Lower left leg of a running robot, 100 a year. Datum: knee axis and leg mid-plane; x forward, z up, mm.

- Knee: 15 pin in two flanged bushes (17 outside, flange 1), inside a fork 42 wide.
- Knee link: 15 wide, on a pressed 15 pin at x 21.1, z 28.0. Up to 27.5 kN.
- Ankle: 12 pin at z -400. Foot 29.6 wide over its bushes.
- Ankle drive: 80 diameter, axis at x -15, z -105, output face 4 inboard, body inboard. Six M3 threads on 36.75 radius. Its crank (throw 23, lobe radius 7.5) needs stops half a degree beyond the ankle's -50 to 30°.
- The crank's rod, 14.6 wide, runs to a point 22.7 behind and 4 above the ankle. For the first 68 below the crank's pin it is only 8 wide, from 2.6 to 10.6 outboard.
- Crank cover outboard: two M3, 46 from the drive axis at ±72° to forward.
- Landing 1.5 kN; twist 220 N m, the hip yaw drive's peak. Road dust and spray. Low mass matters.

Twist decides the section. Below the drive the front of the shin is a closed tube with a 22 mm bore. With walls of at least 2.5 mm it sees about 220,000 / (2 × 471 × 2.5) = 93 MPa, a third of what 7075-T6 bears in shear before it yields (about 290 MPa). Behind it an open channel, 30 mm wide, takes the rod.

The part is milled from 7075 plate on four sides. So many bores must line up that one solid piece beats a welded one.

At the knee the body is 39.8 mm wide, which leaves 0.1 mm a side inside the fork with the bush flanges. A 15.6 mm slot takes the link. The cheeks beside it are 12.1 mm thick and the 38 mm pin bears on 11.2 mm of each, so 27.5 kN presses on the pin holes at 82 MPa. The ankle fork is 30 mm wide inside.

The drive sits in an 80 mm bore against a 5 mm flange. A window in this flange lets the crank swing, and its ends fit the lobe's flanks. They are the ankle's stops, so a drive that runs into one does not load the rod.

The part in build123d (millimetres):

```python
"""Left shin."""

import math
from dataclasses import dataclass
from functools import cache
from build123d import *

X, Y, Z = Vector(1, 0, 0), Vector(0, 1, 0), Vector(0, 0, 1)
LEFT, RIGHT = 1, -1
SHIN = 400
AXES = {
    "waist": ((-135, 135), 6, 6),
    "hip yaw": ((-25, 25), 16, -13),
    "hip roll": ((-25, 25), 2, 10),
    "hip pitch": ((-180, 145), 3, -5),
    "knee": ((-15, 117), 86, 55),
    "ankle": ((-50, 30), 3, -40),
    "shoulder pitch": ((-164, 164), 38, 35),
    "shoulder roll": ((-19, 178), 26, -28),
    "shoulder yaw": ((-74, 255), -7, 0),
    "elbow": ((-72, 150), -31, -13),
}
SLIP = 0.04
PRESS = 0.03
PITCH = {2: 0.4, 3: 0.5, 4: 0.7, 5: 0.8, 6: 1.0}
CLEARANCE = {2: 2.4, 3: 3.4, 4: 4.5, 5: 5.5, 6: 6.6}
COUNTERBORE = {2: 4.4, 3: 6.2, 4: 7.6, 5: 9.2, 6: 11}
PROUD = 1
LIP = 3
END_PLAY = 0.3
PINION_TEETH = 12
COVER_FLANGE = 2.5
OUTPUT_BOLTS = range(30, 360, 60)
FACE_GRIP = 2.8


@dataclass(frozen=True)
class Frame:
    """One size of joint drive. Bearings are bore, outside, width."""

    name: str
    d: float
    length: float
    roller: tuple
    lock_d: float
    lip_bore: float
    needle: tuple
    hexagon: float
    front_bearing: tuple
    rear_bearing: tuple
    module: float
    ring_teeth: int
    pinion_room: float
    sun_module: float
    wheel_face: float
    sun_seat: float
    gap: float
    web: float
    iron: float
    winding: float
    air_gap_d: float
    rotor_bore: float
    pole_ring: tuple
    pole_pairs: int
    tube: float
    pilot: float
    bolt: int
    bolt_r: float
    dowel: int
    plate_screw: int
    plate_r: float
    mount: int
    socket_x: float
    window: float
    phase_pitch: float

    bore = property(lambda f: f.d - 7)
    lock_thread = property(lambda f: f.roller[0] - 0.5)
    ring_d = property(lambda f: f.roller[1] + 1)
    orbit = property(lambda f: f.module * (f.ring_teeth - PINION_TEETH) / 2)
    mount_r = property(lambda f: (f.d + f.ring_d) / 4)
    cover_r = property(lambda f: f.d / 2 - 1.95)
    board_r = property(lambda f: f.d / 2 - 7)
    terminal_r = property(lambda f: f.board_r - 3)
    post_r = property(lambda f: f.module * (f.ring_teeth / 2 - 1.5))
    recess = property(lambda f: round(f.orbit))
    roller_end = property(lambda f: LIP + f.roller[2])
    flange_end = property(lambda f: f.roller_end + 1)
    plate_z = property(lambda f: f.flange_end + f.pinion_room)
    pin_z = property(lambda f: f.flange_end + f.pinion_room / 2)
    plate_end = property(lambda f: f.plate_z + f.needle[2])
    wheel_z = property(lambda f: f.plate_end + f.gap)
    shield_z = property(lambda f: f.wheel_z + f.wheel_face + 2 * f.gap)
    iron_z = property(lambda f: f.shield_z + f.web + f.gap + f.winding)
    iron_end = property(lambda f: f.iron_z + f.iron)
    disc_z = property(lambda f: f.iron_end - 2.5)
    front_z = property(lambda f: f.shield_z + 1)
    rear_z = property(lambda f: f.disc_z - 0.5 - f.rear_bearing[2])
    board_z = property(lambda f: f.iron_end + f.winding + 3 * f.gap)
    housing_end = property(lambda f: f.board_z - 2)
    sill = property(lambda f: f.housing_end + COVER_FLANGE)
    shelf = property(lambda f: f.sill - 1.1)
    phases = property(lambda f: (180 - f.phase_pitch, 180, 180 + f.phase_pitch))


MEDIUM = Frame("Medium", d=80, length=61, roller=(50, 66, 8), lock_d=56, lip_bore=59, needle=(6, 10, 6), hexagon=5, front_bearing=(10, 15, 4), rear_bearing=(12, 18, 4),
               module=0.8, ring_teeth=57, pinion_room=8, sun_module=0.4, wheel_face=4, sun_seat=6, gap=0.5, web=1.5, iron=13, winding=2,
               air_gap_d=56, rotor_bore=48, pole_ring=(38, 46), pole_pairs=10, tube=3, pilot=20, bolt=4, bolt_r=18, dowel=3,
               plate_screw=3, plate_r=18, mount=3, socket_x=26, window=38, phase_pitch=24)
KNEE_CRANK = 35
KNEE_MID = 53
LINK_WIDTH = 15
OVERRUN = 0.5
KNEE_BUSH = (15, 17, 12)
ANKLE_BUSH = (12, 14, 9)
LINK_BUSH = (15, 17, 15)
ROD_BUSH = (10, 12, 8)
SHIN_HALF, SHIN_WAIST, SHIN_FORK, SHIN_EDGE = 19.9, 17.6, 15, 1.5
SHIN_FLOOR, SHIN_BORE, SHIN_BORE_X, SHIN_BORE_TOP, FORK_DEPTH = -12, 22, 1.5, -172, 38
SHIN_OUTLINE = [(36, 54, 14), (32, -60, 200), (32, -132, 100), (15, -215, 300), (17, -416, 16), (-27, -416, 22), (-30, -260, 300), (-46, -130), (-22, -70), (-21, 14, 22)]
ANKLE_DRIVE, ANKLE_FACE, ANKLE_BOSS, ANKLE_FLANGE = (-15, -105), -4, 46, 5
ANKLE_CRANK = 23
ANKLE_MID = -10
ANKLE_TURN = 30
ANKLE_LOBE, ANKLE_ROOM = ROD_BUSH[0] / 2 + 2.5, ANKLE_CRANK + 8
ROD_WIDTH = 8
ROD_JOGGLE = 6.6
ANKLE_CAP_SCREWS = (72, 288)
ANKLE_CAP_R = 46
DOWN = (Align.CENTER, Align.CENTER, Align.MAX)
CUT, KEEP = Mode.SUBTRACT, Mode.INTERSECT
FLIP = Rot(180, 0, 0)


def at(origin, z=Z, x=None):
    """A place with its Z, and if given its X, along these directions."""
    return Plane(origin=origin, x_dir=x, z_dir=z).location


def polar(r, angle):
    return r * math.cos(math.radians(angle)), r * math.sin(math.radians(angle))


def circle_of(r, angles, z=0):
    return [Rot(0, 0, angle) * Pos(r, 0, z) for angle in angles]


def on(base, places, lift=0):
    return [base * place * Pos(0, 0, lift) for place in places]


def outline(points, plane=Plane.XY):
    """A polygon; a third number rounds that corner."""
    with BuildSketch(plane) as sketch:
        with BuildLine():
            Polyline(*[p[:2] for p in points], close=True)
        make_face()
        for u, v, r in (p for p in points if len(p) == 3):
            fillet(sketch.vertices().sort_by_distance((u, v, 0))[0], r)
    return sketch.sketch


def slab(u, v, r=0, plane=Plane.XY, centre=(0, 0)):
    with BuildSketch(plane) as sketch:
        with Locations(centre):
            RectangleRounded(u, v, r) if r else Rectangle(u, v)
    return sketch.sketch


def drill(places, d, depth):
    """Holes from each place down its Z."""
    with Locations(*places):
        Cylinder(d / 2, depth, align=DOWN, mode=CUT)


def tap(places, d, depth):
    """Blind threads, with the tap drill three pitches deeper."""
    drill(places, d, depth)
    drill(places, d - PITCH[d], depth + 3 * PITCH[d])


def screw_holes(places, d, grip, counterbore=0, sunk=False, under=0):
    """Clearance holes from each place up its Z to the head's seat, and the room for the head."""
    drill(on(Pos(), places, grip), CLEARANCE[d], grip + under)
    if counterbore:
        drill(on(Pos(), places, grip + counterbore), COUNTERBORE[d], counterbore)
    if sunk:
        with Locations(*on(Pos(), places, grip + 0.5)):
            Cone(d / 2, 1.12 * d + 0.5, 0.62 * d + 0.5, align=DOWN, mode=CUT)


def mount_bolts(f):
    return [place * FLIP for place in circle_of(f.mount_r, OUTPUT_BOLTS, PROUD)]


def handed(left_piece, side):
    with BuildPart() as piece:
        add(left_piece)
        if side == RIGHT:
            mirror(about=Plane.XZ, mode=Mode.REPLACE)
    return piece.part


def long_edges(part, least):
    """The edges where a link's two flanks meet its outline."""
    flanks = [face for face in part.faces() if abs(face.normal_at().Y) > least]
    edges = [edge for face in flanks for edge in face.edges()]
    return [edge for edge in edges if sum(edge.is_same(other) for other in edges) == 1]


def lobed(r, throw, eye, z=0):
    """A crank's outline: a disc, with a lobe for the pin."""
    with BuildSketch(Plane.XY.offset(z)) as plan:
        Circle(r)
        with Locations((throw, 0)):
            Circle(eye)
        fillet([v for v in plan.vertices() if abs(v.Y) > 1], 7)
    return plan.sketch


def crank_stops(axis, zero):
    """The angles at which a crank meets its stops; zero is where it stands with its joint at zero."""
    low, high = AXES[axis][0]
    return zero - high - OVERRUN, zero - low + OVERRUN


def crank_room(f, throw, eye, wall, stops, plane):
    """The room that a crank sweeps inside a wall of that radius; each end fits the lobe's flank, and is a stop"""
    r, play = f.roller[0] / 2, wall - throw - eye
    short = math.degrees(2 * play / throw)
    with BuildSketch(plane) as room:
        with BuildLine():
            swing = CenterArc((0, 0), throw, stops[0] + short, stops[1] - stops[0] - 2 * short)
        SlotArc(swing, 2 * (eye + play))
        Circle(r + play)
        for stop in stops:
            add(lobed(r, throw, eye), rotation=stop)
    return room.sketch


ANKLE_STOPS = crank_stops("ankle", 180 + ANKLE_MID)


def ankle_seat(side):
    up, ahead = polar(1, ANKLE_TURN)
    return at((ANKLE_DRIVE[0], side * ANKLE_FACE, ANKLE_DRIVE[1]), -Y * side, (ahead, 0, up))


ANKLE_SEAT = ankle_seat(LEFT)
ANKLE_CAP_SPOTS = [at((ANKLE_DRIVE[0] + x, SHIN_HALF, ANKLE_DRIVE[1] + z), Y) for x, z in (polar(ANKLE_CAP_R, angle) for angle in ANKLE_CAP_SCREWS)]


def knee_lever():
    return polar(KNEE_CRANK, KNEE_MID)


@cache
def left_shin():
    """Forked at both ends and bored for the ankle drive, whose flange stops the crank. Below that it is a tube, for the hip's turning torque, with a channel at the back for the rod."""
    cx, cz = ANKLE_DRIVE
    flank = [(SHIN_HALF, 70), (SHIN_HALF, -165, 200), (SHIN_WAIST, -200, 200), (SHIN_WAIST, -335, 200), (SHIN_HALF, -370, 200), (SHIN_HALF, -430)]
    with BuildPart() as shin:
        with BuildSketch(Plane.XZ) as plan:
            add(outline(SHIN_OUTLINE))
            with Locations(ANKLE_DRIVE):
                Circle(ANKLE_BOSS)
            fillet([v for v in plan.vertices() if abs(math.hypot(v.X - cx, v.Y - cz) - ANKLE_BOSS) < 0.01 and v.X < 0], 14)
        extrude(amount=30, both=True)
        extrude(outline(flank + [(-y, *rest) for y, *rest in reversed(flank)], Plane.YZ), 80, both=True, mode=KEEP)
        chamfer(long_edges(shin.part, 0.5), SHIN_EDGE)
        extrude(slab(LINK_WIDTH + 0.6, 90, 5.4, Plane.YZ, (0, 28)), 60, both=True, mode=CUT)
        extrude(slab(2 * SHIN_FORK, 290, 8.5, Plane.YZ.offset(SHIN_FLOOR), (0, cz - ANKLE_BOSS - 155)), -80, mode=CUT)
        extrude(slab(2 * SHIN_FORK, 2 * FORK_DEPTH, 8.5, Plane.YZ, (0, -SHIN)), 40, both=True, mode=CUT)
        drill([Pos(SHIN_BORE_X, 0, SHIN_BORE_TOP)], SHIN_BORE, SHIN)
        extrude(slab(2 * SHIN_FORK, 36, 8.5, Plane.YZ.offset(21), (0, -39)), -80, mode=CUT)
        extrude(slab(ROD_WIDTH + 4, 70, 5, Plane.YZ.offset(cx - 6), (ROD_JOGGLE, cz - 45)), -60, mode=CUT)
        drill([ANKLE_SEAT * Pos(0, 0, 30)], MEDIUM.d + SLIP, 30 - PROUD)
        drill([ANKLE_SEAT * Pos(0, 0, PROUD - ANKLE_FLANGE)], MEDIUM.d + 1, 30)
        drill([ANKLE_SEAT * Pos(0, 0, PROUD)], MEDIUM.lip_bore, PROUD + END_PLAY)
        seat = at((cx, ANKLE_FACE - PROUD, cz), -Y, X)
        extrude(crank_room(MEDIUM, ANKLE_CRANK, ANKLE_LOBE, ANKLE_ROOM, ANKLE_STOPS, Plane(seat)), ANKLE_FLANGE, dir=Y, mode=CUT)
        screw_holes(on(ANKLE_SEAT, mount_bolts(MEDIUM)), 3, FACE_GRIP, counterbore=5)
        drill([at((0, 30, 0), Y)], KNEE_BUSH[1], 60)
        drill([at((knee_lever()[0], 30, knee_lever()[1]), Y)], LINK_BUSH[0] - PRESS, 60)
        drill([at((0, 30, -SHIN), Y)], ANKLE_BUSH[0] + 0.02, 60)
        tap(ANKLE_CAP_SPOTS, 3, 7)
    return shin.part


side = LEFT

result = handed(left_shin(), side)
```
